A battery box on a hoverbike stands on cross members and needs steadying near its top. Your part links its outboard wall to the frame rail alongside.

Datum: the wall's outer face, and the level of the rail's top. The rail is 25 mm wide, from 12.5 to 37.5 mm outboard of the wall, and runs parallel to it. The wall is 2 mm aluminium sheet and continues above and below this level. Fixing holes for 4 mm fasteners are in the middle of the rail's top, 40 mm either side of the box's centre. The frame is welded, so expect their positions to wander a few tenths.

The loaded box weighs 15 kg; take all of it sideways, 150 N. Four a year.

An angle does this with one bend: one leg flat on the wall, the other flat on the rail. It is laser-cut from 2 mm 5052-H32, the same thickness as the wall, so the two weld well.

The flat leg reaches 36.5 mm and stops 1 mm short of the rail's outer face, so that nothing sticks out. Its corners are rounded to 4 mm. The upright leg hangs 22 mm down the wall. Even if only its lower edge were held, 150 N × 23 mm over 80 mm³ would be 43 MPa.

The part is 120 mm long, which leaves 20 mm beyond each hole. The holes are 4.6 mm for 4 mm rivets, and the extra takes up the frame's welding error.

CAD program (CadQuery, mm):

```python
"""Box lip. An angle on the outboard wall, y = 0, that lies on the upper rail, z = 0."""

import cadquery as cq

TUBE_W = 25
GIRDER_Y = 425
SIDES = (-1, 1)
OUTER_Y = GIRDER_Y + TUBE_W / 2
SHEET = 2
BEND_R = 2
RIVET_PASS = 4.6
BOX_Y = 280
BOX_W = 240
BOX_LIP = (120, 22)
BOX_LIP_RIVETS = 40

reach = OUTER_Y - 1 - BOX_Y - BOX_W / 2
bend = SHEET + BEND_R

lip = (
    cq.Workplane("YZ")
    .moveTo(0, -BOX_LIP[1])
    .lineTo(0, -BEND_R)
    .tangentArcPoint((bend, SHEET), relative=False)
    .lineTo(reach, SHEET)
    .lineTo(reach, 0)
    .lineTo(bend, 0)
    .tangentArcPoint((SHEET, -BEND_R), relative=False)
    .lineTo(SHEET, -BOX_LIP[1])
    .close()
    .extrude(BOX_LIP[0] / 2, both=True)
    .faces(">Y")
    .edges("|Z")
    .fillet(4)
)

result = (
    lip.copyWorkplane(cq.Workplane("XY", origin=(0, GIRDER_Y - BOX_Y - BOX_W / 2, SHEET)))
    .pushPoints([(k * BOX_LIP_RIVETS, 0) for k in SIDES])
    .hole(RIVET_PASS, SHEET)
)
```
